The customer sets the pressure at which his motor shifts to more torque, anywhere from 150 to 300 bar, by turning this screw against a valve spring.

Heights are from the top of the valve sleeve. The spring is 14 mm outside and stands on a seat at 2 mm, which rises to 4 mm when the valve opens. For 200 bar the spring's upper end must be at 29.5 mm; 1.5 mm of travel changes the setting by 75 bar. The spring's greatest force is 305 N.

The screw runs in an M20 x 1.5 thread between 4 and 15.5 mm. A lock nut sits on it from 16 to 22 mm, and a sealing cap with the same thread from 23.5 mm up. The cap's thread ends at 36.5 mm and its floor is at 39. The screw must be held still while the nut is tightened, with the cap off.

Oil at up to 5 bar surrounds it. 3,000 a year.

The spring's upper end lies well above the lock nut, so the screw is hollow and the spring stands inside it. A 15 mm pocket, 22.5 mm deep, takes the 14 mm spring and leaves 2.5 mm of wall, measured over the thread.

One thread, M20 x 1.5 over the full 27 mm, serves the insert, the nut and the cap. A turn is 1.5 mm, or 75 bar, so the whole range takes two turns.

The length follows from both ends of that range. At 300 bar the screw sits 2 mm lower than at 200, and its foot is at 5 mm, 1 mm clear of the raised spring seat. At 150 bar it sits 1 mm higher, and its top is at 35 mm, still inside the cap's thread.

The closed end is 4.5 mm thick. A 2.5 mm deep slot for a screwdriver leaves 2 mm, and 305 N / (π x 15 x 2 mm²) is only 3 MPa in shear. Free-cutting steel is therefore enough: turned, slotted and blackened.

The part in CadQuery (millimetres):

```python
"""Setting screw; z = 0 lies 37 mm below the top of the valve sleeve."""

import cadquery as cq

DRIVER_SLOT = (2.5, 2.5)
SLEEVE_TOP = 37
SEAT_Z = SLEEVE_TOP
SEAT_THICK = 2
CONTROL_SPRING = dict(wire=2.5, outer=14, active_coils=6, free_length=30.5, fitted_length=27.5)
SETTER_THREAD, SETTER_FOOT, SETTER_TOP, SETTER_POCKET = 20, 44, 71, 15
SPRING_TOP = SEAT_Z + SEAT_THICK + CONTROL_SPRING["fitted_length"]

screw = (
    cq.Workplane("XY", origin=(0, 0, SETTER_FOOT))
    .circle(SETTER_THREAD / 2)
    .extrude(SETTER_TOP - SETTER_FOOT)
    .faces(">Z")
    .edges()
    .chamfer(1.2)
    .faces("<Z")
    .workplane()
    .hole(SETTER_POCKET, SPRING_TOP - SETTER_FOOT)
    .faces(">Z")
    .workplane(origin=(0, 0, SETTER_TOP))
    .rect(2 * SETTER_THREAD, DRIVER_SLOT[0])
    .cutBlind(-DRIVER_SLOT[1])
)

result = screw
```
